A drone's arm folds up by 115 degrees; this is the moving half of its hinge. Datum: the middle of the closing face, x outward, z up, y across.

- Arm tube: eight-sided, 34 × 50 mm, corners bevelled by 9 mm, from x = 4 outward, with 4.1 mm cross holes at x = 15.
- Fixed half: two ears from y = ±5.2 to ±11 hold a 6 mm pin at x = 0, z = 33.5; it runs in an 8 mm plastic bush, pressed into this part. Its folded stop is a flank in a plane through the pin, 32.5 degrees from level when the arm is down.
- Its lock eye, at z = −33, ends at y = −5.2.
- Lock pin: 7 mm, drawn 6.5 mm toward +y against a 6.6 mm spring, 15 mm long when fitted; 4 mm stem, with a knob outside.
- A 15 mm cable bundle crosses at z = 12.5.
- 150 N upward at x = 362.
- Salt water. 160 a year.

Thrust tries to fold the arm with 150 × 362 = 54,300 N·mm. Hinge pin and lock pin are 66.5 mm apart, so each takes about 820 N. I mill the half from 6061 in one piece and ream the bush seat and lock barrel in one set-up, to keep them parallel.

The body is a sleeve round the tube, 25 mm long and about 1.8 mm thick. The tube is bonded in and dowelled. A 4 mm web closes the face, with a 28 × 44 mm window whose edges are broken for the cables.

On top, a 10 mm lug fits between the ears and widens to 22 mm behind them. Its sloping flank is the folded stop.

Below, a lug 24 mm long houses the lock: a 7 mm barrel, 22 mm deep, guides the pin and holds the spring. A 2 mm end wall with a 4.2 mm hole backs the spring and passes the stem. The half is anodised all over, bores too.

The part in CadQuery (millimetres):

```python
"""Outer hinge."""

import math
import cadquery as cq

LEAD_IN = 0.3
TUBE_W = 34
TUBE_H = 50
TUBE_BEVEL = 9
TUBE_R = 4
TUBE_PLAY = 0.2
SLEEVE_L = 25
SLEEVE_WALL = 2
SLEEVE_WEB = 4
DOWEL_X = 15
DOWEL_HOLE = 4.1
SLEEVE_Y, SLEEVE_Z = TUBE_W / 2 + SLEEVE_WALL, TUBE_H / 2 + SLEEVE_WALL
BUSH_D = 8
KNUCKLE_R = 6
PIN_RISE = 6.5
KNUCKLE_L = 15
SHOULDER_X = 7.6
PIN_Z = SLEEVE_Z + PIN_RISE
EAR_Y = 5
FORK_Y = 11
WINDOW_INSET, WINDOW_BEVEL = 3, 1  # cable window, with a broken edge in each mating face
FOLD = 115  # the folded arm's weight lies 18 degrees past the pin, and keeps it up on a slope
LOCK_D = 7
LOCK_R = 5.5
LOCK_Z = -33
LOCK_GUIDE = 7
LOCK_WALL = 2
LOCK_RAMP = 12
LOCK_STEM_HOLE = 4.2
SPRING_L = SLEEVE_Y + EAR_Y - LOCK_WALL - LOCK_GUIDE
BACK_R = 2
ROOT_R = 2.1


def polar(r, angle):
    return r * math.cos(math.radians(angle)), r * math.sin(math.radians(angle))


def octagon_points(grow):
    w, h, c = TUBE_W / 2 + grow, TUBE_H / 2 + grow, TUBE_BEVEL + grow * (2 - math.sqrt(2))
    return [(w, h - c), (w - c, h), (c - w, h), (-w, h - c), (-w, c - h), (c - w, -h), (w - c, -h), (w, c - h)]


def octagon(grow, radius=None):
    """The arm's section, grown all round."""
    points = octagon_points(grow)
    return cq.Sketch().polygon(points + points[:1]).vertices().fillet(radius or TUBE_R + grow).reset()


def tangent(point, centre, r, side):
    """Where a line from point touches a circle."""
    dx, dy = point[0] - centre[0], point[1] - centre[1]
    x, y = polar(r, math.degrees(math.atan2(dy, dx) + side * math.acos(r / math.hypot(dx, dy))))
    return centre[0] + x, centre[1] + y


def cable_window():
    return octagon(-WINDOW_INSET, TUBE_R + 0.5)


def hollow_sleeve(body):
    """Socket, cable window and dowel holes of a hinge half."""
    socket = cq.Workplane("YZ", origin=(SLEEVE_WEB, 0, 0)).placeSketch(octagon(TUBE_PLAY)).extrude(SLEEVE_L)
    window = cq.Workplane("YZ").placeSketch(cable_window()).extrude(SLEEVE_L)
    bevel = (
        cq.Workplane("YZ")
        .placeSketch(
            octagon(WINDOW_BEVEL - WINDOW_INSET, TUBE_R + 0.5 + WINDOW_BEVEL),
            cable_window().moved(cq.Location(cq.Vector(0, 0, WINDOW_BEVEL))),
        )
        .loft(ruled=True)
    )
    dowels = cq.Workplane("XZ").center(DOWEL_X, 0).circle(DOWEL_HOLE / 2).extrude(SLEEVE_Y + 1, both=True)
    return body.cut(socket).cut(window).cut(bevel).cut(dowels)


def lock_lug(y0, y1):
    """The eye under a hinge half, filled up to the sleeve's bevel."""
    foot = (LOCK_RAMP, -SLEEVE_Z - 0.8)  # the step lets the cutter run out
    return (
        cq.Workplane("XZ", origin=(0, y1, 0))
        .moveTo(0, -SLEEVE_Z + 14)
        .lineTo(LOCK_RAMP, -SLEEVE_Z + 14)
        .lineTo(*foot)
        .lineTo(*tangent(foot, (0, LOCK_Z), LOCK_R, -1))
        .threePointArc((-LOCK_R, LOCK_Z), (0, LOCK_Z + LOCK_R))
        .close()
        .extrude(y1 - y0)
    )


FLANK = (180 - FOLD) / 2  # both halves have a flank at this slope, in a plane through the pin; the two meet when the arm is folded
KNUCKLE_TOP, FLANK_X = PIN_Z + KNUCKLE_R, KNUCKLE_R / math.tan(math.radians(FLANK))


def knuckle():
    """The lug on top of a hinge half, drawn along the pin."""
    reach = KNUCKLE_R + ROOT_R
    flank_end = polar(math.sqrt(reach**2 - ROOT_R**2), FLANK)
    root = polar(KNUCKLE_R, FLANK + math.degrees(math.asin(ROOT_R / reach)))
    return (
        cq.Workplane("XZ")
        .moveTo(0, SLEEVE_Z)
        .lineTo(KNUCKLE_L, SLEEVE_Z)
        .lineTo(KNUCKLE_L, KNUCKLE_TOP - BACK_R)
        .tangentArcPoint((KNUCKLE_L - BACK_R, KNUCKLE_TOP), relative=False)
        .lineTo(FLANK_X, KNUCKLE_TOP)
        .lineTo(flank_end[0], PIN_Z + flank_end[1])
        .tangentArcPoint((root[0], PIN_Z + root[1]), relative=False)
        .threePointArc((-KNUCKLE_R, PIN_Z), (0, PIN_Z - KNUCKLE_R))
        .close()
        .extrude(EAR_Y, both=True)
    )


def shoulder():
    """The wide back of the lug, with a rounded foot."""
    return (
        cq.Workplane("XZ")
        .moveTo(0, SLEEVE_Z - 1)
        .lineTo(KNUCKLE_L, SLEEVE_Z - 1)
        .lineTo(KNUCKLE_L, KNUCKLE_TOP - BACK_R)
        .tangentArcPoint((KNUCKLE_L - BACK_R, KNUCKLE_TOP), relative=False)
        .lineTo(FLANK_X, KNUCKLE_TOP)
        .lineTo(SHOULDER_X, PIN_Z + SHOULDER_X * math.tan(math.radians(FLANK)))
        .lineTo(SHOULDER_X, SLEEVE_Z + ROOT_R)
        .tangentArcPoint((SHOULDER_X - ROOT_R, SLEEVE_Z), relative=False)
        .lineTo(0, SLEEVE_Z)
        .close()
        .extrude(FORK_Y, both=True)
    )


def sleeve():
    """A hinge half's body, filled up square under its lug."""
    filled = (
        octagon(SLEEVE_WALL)
        .push([(0, SLEEVE_Z / 2)])
        .rect(2 * FORK_Y, SLEEVE_Z)
        .reset()
        .clean()
        .vertices(cq.selectors.BoxSelector((-FORK_Y - 0.1, SLEEVE_Z - 3, -1), (FORK_Y + 0.1, SLEEVE_Z - 1, 1)))
        .fillet(3)
        .reset()
    )
    body = cq.Workplane("YZ").placeSketch(octagon(SLEEVE_WALL)).extrude(SLEEVE_L)
    return body.union(cq.Workplane("YZ").placeSketch(filled).extrude(KNUCKLE_L))


def make_outer_hinge():
    hinge = sleeve().union(knuckle()).union(shoulder()).union(lock_lug(-EAR_Y, SLEEVE_Y))
    hinge = hollow_sleeve(hinge)
    mouth = hinge.faces(">X").val().innerWires()[0]
    hinge = hinge.newObject(mouth.Edges()).chamfer(LEAD_IN)

    lock_bore = cq.Workplane("XZ", origin=(0, -EAR_Y, LOCK_Z)).circle(LOCK_D / 2).extrude(-(LOCK_GUIDE + SPRING_L))
    stem_hole = cq.Workplane("XZ", origin=(0, SLEEVE_Y, LOCK_Z)).circle(LOCK_STEM_HOLE / 2).extrude(LOCK_WALL + 1)
    pin_bore = cq.Workplane("XZ", origin=(0, 0, PIN_Z)).circle(BUSH_D / 2).extrude(EAR_Y + 1, both=True)
    return hinge.cut(lock_bore).cut(stem_hole).cut(pin_bore)


result = make_outer_hinge()
```
